This is the roll control on the right wing of a light drone; a servo swings it 20° up and down.

Datum: the hinge line at the inboard end of the wing's cut-out.

- Cut-out: 284 mm long, its front wall 1 mm ahead of the hinge line. The wing's chord behind the hinge tapers from 58 to 43 mm.
- Wing surfaces at the hinge: 7 mm above it inboard, falling to 4 mm outboard, and 11 mm below. The trailing edge is 3 mm thick, its middle 9.5 mm below the hinge.
- Pin hinges: 3 mm in diameter, 17 mm long, at 30, 142 and 254 mm.
- Control horn at 95 mm: base 14 × 10 mm, from 6 to 20 mm behind the hinge, seated 9 mm below it. A backing plate clamps it through 9 mm of material; the tab between is 9 × 2.8 mm. The plate is 1.5 mm thick and tapers from 18 mm wide, 5.5 mm behind the hinge, to 6 mm wide at 22 mm.
- Rod force at servo stall: 14 N.
- It must not rub or flutter.
- 2,000 a year.

Mass behind a hinge invites flutter, so I want the lightest solid piece that still holds a horn. That is moulded bead foam with the wing's own surfaces.

It is 281 mm long, with 1.5 mm free at each end. The front is a blunt edge 3 mm high, 1 mm behind the hinge line, bevelled by 23.6° above and below. That is 3.6° more than the throw, so the foam never meets the wing.

Foam alone could tear under 14 N at the horn. The horn and its backing plate therefore squeeze 9 mm of it between them. Both lie in recesses, joined by a slot for the tab. If the horn's recess ended just ahead of the base, the bevel would leave a lip of foam there only 0.5 mm thick at the underside, less than a bead, which wouldn't mould whole. That recess therefore runs on forward, out through the bevel, and no lip is left.

The section falls away behind the hinge, and a level hole would run out towards the upper skin. I drill the three hinge holes 12° downward to stay near mid-thickness. They are 3.1 mm across and 17 mm deep, and are drilled after moulding because they lie across the tool's draw.

CAD program (CadQuery, mm):

```python
"""Aileron right.

x points to the nose from the wing's leading edge, y to the left wing from the aeroplane's middle, z up from the belly.
The brief's datum lies at (-155, -416, 136). The left aileron is built first and then mirrored.
"""

import math
import cadquery as cq

GLUE = 0.1  # gap of a glue line
LEADING_Z, UNDER_Z, EDGE = 133, 125, 3  # leading edge, flat underside, thickness of trailing edges
INCIDENCE = 0.028  # slope of the chord plane, 1.6 degrees
JOINT_Y, BAND = 103, 13  # wing joint, and the width of each root plate
ROOT_CHORD, ROOT_CREST = 230, 21
PANEL = [(JOINT_Y + BAND, 0, -ROOT_CHORD, ROOT_CREST, UNDER_Z), (748, 0, -195, 18, UNDER_Z)]
AILERON_X, AILERON_Z, AILERON_Y, AILERON_THROW = -155, 136, (416, 700), 20
AILERON_HINGES = (446, 558, 670)
HINGE_GAP, END_GAP = 1, 1.5  # each side of a hinge line; at a surface's ends
HINGE_D, HINGE_L, AILERON_HINGE_DIP = 3, 17, 12
AILERON_HORN_Y = 511
AILERON_SEAT = 9  # horn's seat from the hinge line
HORN_GRIP = 9
HORN_BASE = (-20, -6, 10)
HORN_RUNOUT = -2  # front end of the recess for the horn's base, ahead of the bevel, so that no thin lip is left
BACKING_PLATE = [(-22, 3), (-5.5, 9), (-5.5, -9), (-22, -3)]  # a blunt triangle
BACKING_RADIUS = 1.5
HORN_TAB, HORN_FOOT = 9, 2.8  # length of the tab that passes through the surface; its thickness and the blade's foot's


def wing_top(s, front, rear, crest, under):
    nose = LEADING_Z + INCIDENCE * front
    return front + (rear - front) * s, nose + (under + EDGE - nose) * s + crest * math.sqrt(s) * (1 - s) * (1 + 0.55 * s) / 0.465


def wing_foil(y, front, rear, crest, under):
    """A flat-bottomed section, 12% thick."""
    nose = LEADING_Z + INCIDENCE * front

    def lower(s):
        return front + (rear - front) * s, under + (nose - under) * max(1 - 2 * math.sqrt(s), 0) ** 3

    points = []
    for k in range(-12, 13):
        s = (k / 12) ** 2
        points.append(wing_top(s, front, rear, crest, under) if k > 0 else lower(s))
    return cq.Workplane("XZ", origin=(0, y, 0)).spline(points, parameters=list(range(25))).close().val()


def surface_nose(x, across, throw):
    """Corners of all that lies behind a hinge line, bevelled both ways for its throw."""
    back = x - HINGE_GAP - 20 * math.tan(math.radians(throw + 2))
    return [(x - HINGE_GAP, across - EDGE / 2), (x - HINGE_GAP, across + EDGE / 2), (back, across + 20), (x - 100, across + 20), (x - 100, across - 20), (back, across - 20)]


wing = cq.Workplane(obj=cq.Solid.makeLoft([wing_foil(*row) for row in PANEL], True))
start, end = AILERON_Y[0] + END_GAP, AILERON_Y[1] - END_GAP
behind_hinge = (
    cq.Workplane("XZ", origin=(0, start, 0))
    .polyline(surface_nose(AILERON_X, AILERON_Z, AILERON_THROW))
    .close()
    .extrude(start - end)
)
aileron = wing.intersect(behind_hinge)

# Origin on the horn's seat beside the hinge line, z out of the surface.
horn_plane = cq.Plane((AILERON_X, AILERON_HORN_Y, AILERON_Z - AILERON_SEAT), (1, 0, 0), (0, 0, -1))

# Recesses for a horn's base and its backing plate, and the slot between them.
rear, front, wide = HORN_BASE
mid = (rear + front) / 2
base_recess = (
    cq.Workplane(horn_plane)
    .center((rear - 0.3 + HORN_RUNOUT) / 2, 0)
    .rect(HORN_RUNOUT - rear + 0.3, wide + 0.6)
    .extrude(12)
    .edges("|Z")
    .fillet(2)
)
plate_recess = (
    cq.Workplane(horn_plane)
    .workplane(offset=-HORN_GRIP)
    .polyline(BACKING_PLATE)
    .close()
    .offset2D(0.3, "intersection")
    .extrude(-12)
    .edges("|Z")
    .fillet(BACKING_RADIUS + 0.3)
)
slot = (
    cq.Workplane(horn_plane)
    .workplane(offset=1)
    .center(mid, 0)
    .rect(HORN_TAB + 2 * GLUE, HORN_FOOT + 2 * GLUE)
    .extrude(-HORN_GRIP - 2)
)
aileron = aileron.cut(base_recess).cut(plate_recess).cut(slot)

# Hinge holes with the drill's point.
dip = math.radians(AILERON_HINGE_DIP)
d, depth = HINGE_D + GLUE, HINGE_L + 1
for y in AILERON_HINGES:
    hole = (
        cq.Workplane(cq.Plane((AILERON_X, y, AILERON_Z), (-math.cos(dip), 0, -math.sin(dip)), (0, 1, 0)))
        .polyline([(0, 0), (0, d / 2), (depth, d / 2), (depth + 0.3 * d, 0)])
        .close()
        .revolve(360, (0, 0, 0), (1, 0, 0))
    )
    aileron = aileron.cut(hole)

result = aileron.mirror("XZ")
```
